We need a cover for the open end of a robot's elbow barrel. It hides and protects a drive board and must come off for service.

Take the barrel's axis, where it meets the casting's seat, as the datum, with x toward the tail. The seat is a teardrop: radius 52 mm round the axis, running into a 30 mm radius centred at x = 52. It rises 8° toward the tail. A gasket 0.8 mm thick when tightened lies between.

M3 threads, parallel to the axis, are at (−46, 0) and (65.8, ±19.7). The board is 78 mm across and centred on the axis, with its outer face 13 mm above the datum; wires over it stand up to 27 mm above the seat near the axis.

Loads are knocks and handling only. Card dust must stay out. The same cover should fit left and right arms. Yearly need: 100.

A hundred domed covers a year do not pay for an injection mould, so I have them laser sintered in PA12, smoothed and left white.

The shell is 2.5 mm thick. Its crown stands 32 mm over its own underside at the axis, which leaves 29.5 mm inside; with the gasket, the wires clear it by about 3 mm. The sides rise steeply before they round over, so the wide board fits as well as the wires. The crown falls 3° toward the tail while the seat rises 8°, so the cover thins out along the arm.

Three solid bosses, 9 mm across, carry the screws. Each head sits in a 6.4 mm bore on 3 mm of nylon just above the seat. Short screws then press straight on the gasket without bending the dome.

The shape is symmetrical about its long axis, so one piece fits both arms. The tail has a recess 0.6 mm deep.

CAD program (build123d, mm):

```python
"""Elbow cap. The origin is on the barrel's axis in the plane of the cap's underside, 0.8 mm above the brief's datum; z points out of the barrel."""

import math
from itertools import accumulate
from types import SimpleNamespace as Sizes
from build123d import *

WRIST_ASIDE = 77
WRIST_OUT = 110
CLEAR = {2: 2.4, 2.5: 2.9, 3: 3.4, 4: 4.5, 5: 5.5, 6: 6.6, 8: 9}
CAP_WALL = 2.5
BOSS_R = 4.5
BOSS_INSET = 6
GASKET_FITTED = 0.8
CAP_SEAT = 3
CAP_BORE = 6.4
BIG_DROP = Sizes(r=63, tail_r=34, tail_z=62, tilt=0)  # teardrop outline of a cap, and the slope of its seat
SMALL_DROP = Sizes(r=52, tail_r=30, tail_z=52, tilt=8)
WRIST_DROP = Sizes(r=52, tail_r=34, tail_z=52, tilt=0)
UPPER_ARM_CAP = Sizes(drop=BIG_DROP, high=20, slope=-7, full=3)
ELBOW_CAP = Sizes(drop=SMALL_DROP, high=32, slope=-3, full=3.2)
WRIST_CAP = Sizes(drop=WRIST_DROP, high=26, slope=0, full=3.2)
CAP_RECESS = (14, 16, 0.6)  # in the tails of the upper arm's and the elbow's caps
WRIST_RIM = WRIST_ASIDE - 3
WRIST_CAP_END = WRIST_OUT - WRIST_DROP.r - 1


def sin(degrees):
    return math.sin(math.radians(degrees))


def cos(degrees):
    return math.cos(math.radians(degrees))


def tan(degrees):
    return math.tan(math.radians(degrees))


def circle_of(diameter, angles, start=0):
    """Points on a bolt circle; angles is a list of them, or their number."""
    angles = [start + 360 * k / angles for k in range(angles)] if isinstance(angles, int) else angles
    return [(diameter / 2 * cos(a), diameter / 2 * sin(a)) for a in angles]


def broken(corners):
    """An outline whose corners (u, v, size) are chamfered."""
    points = []
    for k, corner in enumerate(corners):
        if len(corner) == 2:
            points.append(corner)
            continue
        for other in (corners[k - 1], corners[(k + 1) % len(corners)]):
            share = corner[2] / math.dist(corner[:2], other[:2])
            points.append((corner[0] + (other[0] - corner[0]) * share, corner[1] + (other[1] - corner[1]) * share))
    return points


def outline(corners, plane=Plane.XY, radius=0):
    with BuildSketch(plane) as sketch:
        with BuildLine():
            Polyline(*broken(corners), close=True)
        make_face()
        if radius:
            fillet(sketch.vertices(), radius)
    return sketch.sketch


def turned(corners):
    """The solid of a half section (radius, z)."""
    with BuildPart() as part:
        revolve(outline(corners, Plane.XZ), Axis.Z)
    return part.part


def eased(rows, count=16):
    """Rows at even steps, on curves through the given ones that never overshoot."""
    rates = [[(v - u) / (b[0] - a[0]) for u, v in zip(a, b)] for a, b in zip(rows, rows[1:])]
    slopes = [rates[0], *([2 * p * q / (p + q) if p * q > 0 else 0 for p, q in zip(a, b)] for a, b in zip(rates, rates[1:])), rates[-1]]
    result = []
    for i in range(count):
        z = rows[0][0] + (rows[-1][0] - rows[0][0]) * i / (count - 1)
        k = max(j for j in range(len(rows) - 1) if rows[j][0] <= z)
        h = rows[k + 1][0] - rows[k][0]
        t = (z - rows[k][0]) / h
        result.append([(1 + 2 * t) * (1 - t) ** 2 * a + t * (1 - t) ** 2 * h * p + t * t * (3 - 2 * t) * b + t * t * (t - 1) * h * q
                       for a, b, p, q in zip(rows[k], rows[k + 1], slopes[k], slopes[k + 1])])
    return result


def teardrop(drop, inset=0, plane=Plane.XY):
    r, tail = drop.r - inset, drop.tail_r - inset
    flank = math.degrees(math.acos((r - tail) / drop.tail_z))
    a, b = (r * cos(flank), r * sin(flank)), (drop.tail_z + tail * cos(flank), tail * sin(flank))
    with BuildSketch(plane) as sketch:
        with BuildLine():
            ThreePointArc(a, (-r, 0), (a[0], -a[1]))
            Line((a[0], -a[1]), (b[0], -b[1]))
            ThreePointArc((b[0], -b[1]), (drop.tail_z + tail, 0), b)
            Line(b, a)
        make_face()
    return sketch.sketch


def cap_screws(drop):
    """Where a cap is screwed down, in the barrel's frame."""
    if drop is WRIST_DROP:
        return circle_of(2 * (drop.r - BOSS_INSET), 3, 60)
    return [(BOSS_INSET - drop.r, 0), *((drop.tail_z + x, y) for x, y in circle_of(2 * (drop.tail_r - BOSS_INSET), (-55, 55)))]


def dome(cap, wall=0):
    """A cap's crown over its teardrop; with a wall, the room under it."""
    drop, wires = cap.drop, []
    rim = teardrop(drop, wall).wire()
    plan = [rim.position_at(k / 32) for k in range(32)]
    curve = [(cos(t / 4) ** (2 / cap.full), sin(t / 4) ** (2 / cap.full)) for t in range(353)]
    run = [0, *accumulate(math.hypot((b[0] - a[0]) * drop.r, (b[1] - a[1]) * cap.high) for a, b in zip(curve, curve[1:]))]
    for _, wide, rise in eased([(s, *point) for s, point in zip(run, curve)], 18):
        points = []
        for p in plan:
            x = drop.tail_z / 6 + (p.X - drop.tail_z / 6) * wide
            low, high = x * tan(drop.tilt) - bool(wall), cap.high - wall + x * tan(cap.slope)
            points.append(Vector(x, p.Y * wide, low + (high - low) * rise))
        wires.append(Wire([Edge.make_spline(points, periodic=True, parameters=list(range(len(points) + 1)))]))
    return Solid.make_loft(wires)


cap = ELBOW_CAP

seats = [Pos(x, y, x * tan(cap.drop.tilt) + CAP_SEAT) for x, y in cap_screws(cap.drop)]
barrel = Pos(WRIST_OUT, 0, WRIST_ASIDE - WRIST_RIM - GASKET_FITTED) * Rot(90, 0, 0)
with BuildPart() as room:
    add(dome(cap, CAP_WALL))
    with Locations(*seats):
        Cylinder(BOSS_R, 4 * cap.high, mode=Mode.SUBTRACT)
    if cap is WRIST_CAP:
        with Locations(barrel):
            Cylinder(WRIST_OUT - WRIST_CAP_END + CAP_WALL, 2 * cap.drop.r, mode=Mode.SUBTRACT)
with BuildPart() as shell:
    add(dome(cap))
    add(room.part, mode=Mode.SUBTRACT)
    with Locations(*seats):
        add(turned([(0, -2 * CAP_SEAT), (CLEAR[3] / 2, -2 * CAP_SEAT), (CLEAR[3] / 2, 0), (CAP_BORE / 2, 0), (CAP_BORE / 2, 2 * cap.high), (0, 2 * cap.high)]), mode=Mode.SUBTRACT)
    if cap in (UPPER_ARM_CAP, ELBOW_CAP):
        with BuildPart(mode=Mode.SUBTRACT):
            with BuildSketch():
                with Locations((cap.drop.tail_z, 0)):
                    RectangleRounded(*CAP_RECESS[:2], 2)
            extrude(amount=2 * cap.high)
            add(Pos(0, 0, -CAP_RECESS[2]) * dome(cap), mode=Mode.SUBTRACT)
    if cap is WRIST_CAP:  # not this cap: the wrist's has a tail cut to fit round a second barrel
        with Locations(barrel):
            Cylinder(WRIST_OUT - WRIST_CAP_END, 2 * cap.drop.r, mode=Mode.SUBTRACT)

result = shell.part
```
